Two screws in a telescopic lift column have to turn together while the upper, hollow one slides 237 mm along the lower one, and a small part on the lower screw's tip makes that link. The tip is a tongue 3.5 mm thick, 9 mm wide and 6 mm long, with a 2 mm cross hole 3 mm from its root; the hollow screw, of brass, has a smooth hexagon bore, 9.5 mm across flats, whose full section still begins 1 mm below the tongue's root when it is raised all the way. Up to 2 N m passes through the link, in grease, and 200 are needed a year.

A hexagon that slides in the bore gives the link with no further piece. I make it 9.2 mm across flats, so it has 0.3 mm of play in a long bore, and 12 mm long.

It begins 8 mm above the tongue's root. The bore's full section reaches below that root even at the top of the stroke, so the whole hexagon always stays engaged.

The corners are left at the turned 10.4 mm, clear of the bore's corners, and the top has a 1 mm chamfer to find the bore. With the play taken up they meet the bore's flats √(5.2² − 4.75²) = 2.1 mm from the middle. At 2 N m each of six contact lines carries 2,000/(6 × 2.1 × 11) = 14 N/mm. That won't dent even the brass: bedded in to a band 0.1 mm wide, it presses with 140 MPa, about half the yield of drawn brass. For sliding it is too much, so the bore will wear at first. Once the corners have sunk in by 0.1 mm, they bear on a band 0.85 mm wide with 16/0.85 = 19 MPa, which brass stands at this slow slide in grease. The link then has 3° more play each way, which at the screw's 2 mm lead is under 0.02 mm of lift.

Below the hexagon is a 9 mm shank with a slot, 3.6 × 6.2 mm, over the tongue. The slot takes the torque; a pin in the 2 mm cross hole only keeps the part from lifting off. Free-cutting steel suits the turning, milling and small drilling.

The model, in FreeCAD:

```python
"""Spindle driver. Sits on the spindle's tongue, slides in the hollow spindle's smooth hexagon, and turns it.

Drawn at its height above the floor, z = 0: the tongue's root is at z = 409.
"""

import math
import FreeCAD as App
import Part
from FreeCAD import Vector

PUSH = 0.1  # play of seats that a pin or a flat holds
SLIDE = 0.3
BUFFER_H = 20
PLATFORM_STUD = 20
INNER_TOP = 506
LIFTED_TIP = 1020
TIP = INNER_TOP + BUFFER_H + PLATFORM_STUD
STROKE = (LIFTED_TIP - TIP) / 2  # of each stage
SPINDLE_D = 9
HOLLOW_HEX = 9.5
HOLLOW_FROM = 170
TONGUE_T = 3.5
TONGUE_L = 6
DRIVER_HEX = HOLLOW_HEX - SLIDE
DRIVER_HEX_L = 12
DRIVER_FROM, DRIVER_SLOT = HOLLOW_FROM + STROKE + 2, (TONGUE_T + PUSH, TONGUE_L + 0.2)
DRIVER_HEX_FROM = DRIVER_FROM + TONGUE_L + 2
LOCK_PIN_D = 2
DRIVER_TOP = DRIVER_HEX_FROM + DRIVER_HEX_L
DRIVER_OUT = [  # (radius, z), with the chamfers worked in
    (0, DRIVER_FROM),
    (SPINDLE_D / 2 - 0.3, DRIVER_FROM),
    (SPINDLE_D / 2, DRIVER_FROM + 0.3),
    (SPINDLE_D / 2, DRIVER_HEX_FROM),
    (10.4 / 2, DRIVER_HEX_FROM),
    (10.4 / 2, DRIVER_TOP - 1),
    (10.4 / 2 - 1, DRIVER_TOP),
    (0, DRIVER_TOP),
]


def turned(rows):
    """The solid turned round the z axis from a half section of (radius, z) points."""
    points = [Vector(0, r, z) for r, z in rows]
    section = Part.Face(Part.makePolygon(points + points[:1]))
    return section.revolve(Vector(0, 0, 0), Vector(0, 0, 1), 360)


def hexagon(flats, z, height):
    """A hexagonal bar with a corner on +x."""
    r = flats / 2 / math.cos(math.radians(30))
    angles = [math.radians(60 * k) for k in range(6)]
    points = [Vector(r * math.cos(a), r * math.sin(a), z) for a in angles]
    return Part.Face(Part.makePolygon(points + points[:1])).extrude(Vector(0, 0, height))


# The shank is thinner than the hexagon, so the bar trims only the head
driver = turned(DRIVER_OUT).common(hexagon(DRIVER_HEX, DRIVER_FROM - 1, DRIVER_TOP - DRIVER_FROM + 2))

slot = Part.makeBox(
    DRIVER_SLOT[0], 2 * SPINDLE_D, DRIVER_SLOT[1] + 1,
    Vector(-DRIVER_SLOT[0] / 2, -SPINDLE_D, DRIVER_FROM - 1),
)
driver = driver.cut(slot)

pin_hole = Part.makeCylinder(
    LOCK_PIN_D / 2, 2 * SPINDLE_D,
    Vector(-SPINDLE_D, 0, DRIVER_FROM + TONGUE_L / 2), Vector(1, 0, 0),
)
driver = driver.cut(pin_hole)

result = driver.removeSplitter()
Part.show(result)
```
